The main arm of a window stay turns on a pin at its foot, and we need that pin: one per stay, 200,000 a year. Heights run downward from the outer face of a nylon washer. The washer takes the first 0.3 mm. The arm and its flanged bush, bore 5.12 mm, reach to 3.4 mm. Next comes the seat, a raised steel strip only 1 mm thick with a plain 4.1 mm hole. Below the strip is open space down to the window frame, at 9.7 mm.

The arm pulls sideways with 250 N while the window is open, and with about 500 N for a moment as it is pulled shut. The pin must not turn loose in the strip or pinch the bush. It is exposed to weather.

The seat is too thin for a broad countersunk tail: at 120 degrees, a sink 7.8 mm wide would be 1.1 mm deep. The space underneath is free, so the tail is spun over into a raised button, 6.5 mm wide and 1 mm high, which stays 4.3 mm above the frame.

A 5 mm shoulder, 3.4 mm long, stands on the strip, so the strip is gripped between shoulder and button and the bush stays free. The head is 8 mm wide and 1 mm high.

At 500 N, acting 1.85 mm above the strip, the 4 mm tail bends with 147 MPa, within what stainless 304 bears. The rivet is cold headed from wire.

The model, in CadQuery:

```python
"""Foot rivet."""

import cadquery as cq

TRACK_T = 1
ARM_T = 2.5
GAP = 0.6
HEAD_D, HEAD_H, EDGE_R = 8, 1, 0.3
SHOULDER_D = 5
TAIL_D = 4
WASHER_T = 0.3
SET_D, SET_H = 6.5, 1  # a tail as spun over
PIVOT_GRIP = WASHER_T + ARM_T + GAP


def shoulder(length):
    return [(SHOULDER_D / 2, 0), (SHOULDER_D / 2, length), (TAIL_D / 2, length)]


def raised_tail(z):
    return [(TAIL_D / 2, z), (SET_D / 2, z), (SET_D / 2, z + SET_H - EDGE_R), (SET_D / 2 - EDGE_R, z + SET_H), (0, z + SET_H)]


shank = shoulder(PIVOT_GRIP) + raised_tail(PIVOT_GRIP + TRACK_T)
head_d = HEAD_D

result = (
    cq.Workplane("XZ")
    .moveTo(0, -HEAD_H)
    .lineTo(head_d / 2 - EDGE_R, -HEAD_H)
    .tangentArcPoint((head_d / 2, -HEAD_H + EDGE_R), relative=False)
    .polyline([(head_d / 2, 0), *shank], includeCurrent=True)
    .close()
    .revolve(360, (0, 0, 0), (0, 1, 0))
)
```
